In a small toy car, the front axle passes through a gap between the floor and a separate nose plate. This part joins the two plates beneath the axle.

All positions are from the axle's centre.
- Both plates are 2.5 mm thick, with their undersides 1 mm below the centre.
- The nose plate begins 2.5 mm ahead and ends 24.5 mm ahead. The floor begins 3 mm behind.
- Each plate has a slot 8 mm long (fore and aft) and 2.5 mm wide, centred 9 mm ahead in the nose plate and 9.5 mm behind in the floor.
- The axle is 2 mm thick and must turn freely.
- The ground is 18 mm below; keep at least 4 mm clear of it.
- A child may lift the whole car, 1.7 N, by the nose.
- Fitted by hand from below, without glue.
- Two per car, 100,000 a year.

The slots are 2.5 mm wide, so I cut the rail from 2.5 mm plywood and stand it on edge, where it is stiffest. A laser cuts the outline in one pass.

It is 39.5 mm long and 6.5 mm deep, which leaves 10.5 mm to the ground. Two tabs, 8 mm long, point up into the plates. They taper to find the slot, and round barbs make them 8.3 mm across, so they crush and hold without glue. Ahead of its front tab the rail runs on for 9 mm under the nose plate and steadies it.

The underside of the axle is exactly level with the rail's top edge and would rub on it. A round notch 1 mm deep gives it 1 mm of air. That leaves 5.5 mm of wood. If one rail took the whole 1.7 N at the tip of the nose, the notch would see 1.7 x 24.5 / 12.6 = 3.3 MPa, which is little for plywood. The lower corners are rounded to 2 mm.

The part in CadQuery (millimetres):

```python
"""Rail, drawn from the side: x runs toward the tail and y up from the ground. The front axle's centre is at (-45, 18)."""

import cadquery as cq

PLY, LONG_TAB = 2.5, 8  # slots are as wide as the sheet, so PLY is set to each batch
GRIP = 0.3
NOSE_Y = -68
WHEELBASE = 90
FLOOR_Z = 17
FLOOR_MID = FLOOR_Z + PLY / 2
RAIL_Z = 10.5
RAIL_TAB_Y = (-54, -35.5)
SHAFT_D = 2
WHEEL_D = 36
FRONT = (-WHEELBASE / 2, WHEEL_D / 2)


def tabs(places, tab):
    """Tabs that point to +y. They taper to lead in, and a round barb on each edge crushes in the slot."""
    reach = (tab + GRIP - 2) / 2
    barbs = [(x + dx, y) for x, y in places for dx in (-reach, reach)]
    taper = cq.Sketch().push(places).trapezoid(tab, PLY, 76)
    return (
        cq.Workplane("XY")
        .placeSketch(taper)
        .extrude(PLY)
        .union(cq.Workplane("XY").pushPoints(barbs).circle(1).extrude(PLY))
    )


x0, x1 = NOSE_Y + 1, RAIL_TAB_Y[1] + LONG_TAB

rail = (
    cq.Workplane("XY")
    .box(x1 - x0, FLOOR_Z - RAIL_Z, PLY, centered=False)
    .translate((x0, RAIL_Z, 0))
    .edges("|Z")
    .edges("<Y")
    .fillet(2)
    .union(tabs([(y, FLOOR_MID) for y in RAIL_TAB_Y], LONG_TAB))
    .cut(cq.Workplane("XY").moveTo(*FRONT).circle(SHAFT_D).extrude(PLY))
)

result = rail
```
